A small hinge for a pool robot's inlet flap needs its pin, 120,000 a year. Measured from the outer face of a plastic lug: the lug is 4 mm thick with a 1.98 mm hole, then comes a 0.4 mm gap, then the flap's knuckle, 7 mm wide with a 2.3 mm bore. The pin goes in from outside, must stay fixed in the lug and let the knuckle turn through 60°. Nothing but open water lies beyond the knuckle for 20 mm.

The flap weighs next to nothing under water, so load is no issue. The hinge stands in chlorinated water with sand for years, and nobody will service it.

Chlorinated water decides the material: 316 stainless. At 120,000 a year, cold heading from wire forms shank and head with hardly any scrap; rolling then raises the knurl.

The shank is 2 mm, a light press in the lug's 1.98 mm hole and 0.3 mm loose in the knuckle. A straight knurl under the head bites into the lug, so the pin neither turns nor creeps out. A plain shank has only 0.02 mm of press, which the plastic relaxes in time, and it can work its way out. The knurl is 2.2 mm across its ridges, which makes 0.22 mm of press there. It runs from 0.5 to 3.5 mm under the head, so that it stays within the lug and 0.9 mm short of the knuckle. Lug, gap and knuckle add up to 11.4 mm; a length of 12 mm carries the knuckle over its full width.

The head, 3.5 mm across and 0.8 high, stops the pin at the right depth when it is pressed home. The tip tapers to 1.6 mm to find both holes.

The part in CadQuery (millimetres):

```python
"""Flap pin. A straight knurl under the head holds it in the lug."""

import cadquery as cq

FLAP_PIN_D = 2
FLAP_PIN_L = 12
FLAP_PIN_HEAD = (3.5, 0.8)
FLAP_PIN_KNURL = (2.2, 0.5, 3.5)  # across its ridges; its start and end under the head, within the 4 mm lug
KNURL_RIDGES = 12


def headed_pin(d, length, head_d, head_h, knurl_d, knurl_start, knurl_end):
    pin = (
        cq.Workplane("XZ")
        .moveTo(0, -length)
        .lineTo(d * 0.4, -length)
        .lineTo(d / 2, d / 4 - length)
        .lineTo(d / 2, 0)
        .lineTo(head_d / 2 - head_h / 6, 0)
        .tangentArcPoint((head_d / 2, head_h / 6), relative=False)
        .lineTo(head_d / 2, head_h / 2)
        .tangentArcPoint((head_d / 2 - head_h / 2, head_h), relative=False)
        .lineTo(0, head_h)
        .close()
        .revolve(360, (0, 0), (0, 1))
        .rotate((0, 0, 0), (0, 0, 1), 20)
    )
    r = knurl_d / 2
    ridge = (
        cq.Workplane("XY", origin=(0, 0, -knurl_end))
        .polyline([(r - 0.2, -0.2), (r, 0), (r - 0.2, 0.2)])  # its foot lies inside the shank
        .close()
        .extrude(knurl_end - knurl_start)
    )
    for i in range(KNURL_RIDGES):
        pin = pin.union(ridge.rotate((0, 0, 0), (0, 0, 1), i * 360 / KNURL_RIDGES))
    return pin


result = headed_pin(FLAP_PIN_D, FLAP_PIN_L, *FLAP_PIN_HEAD, *FLAP_PIN_KNURL)
```
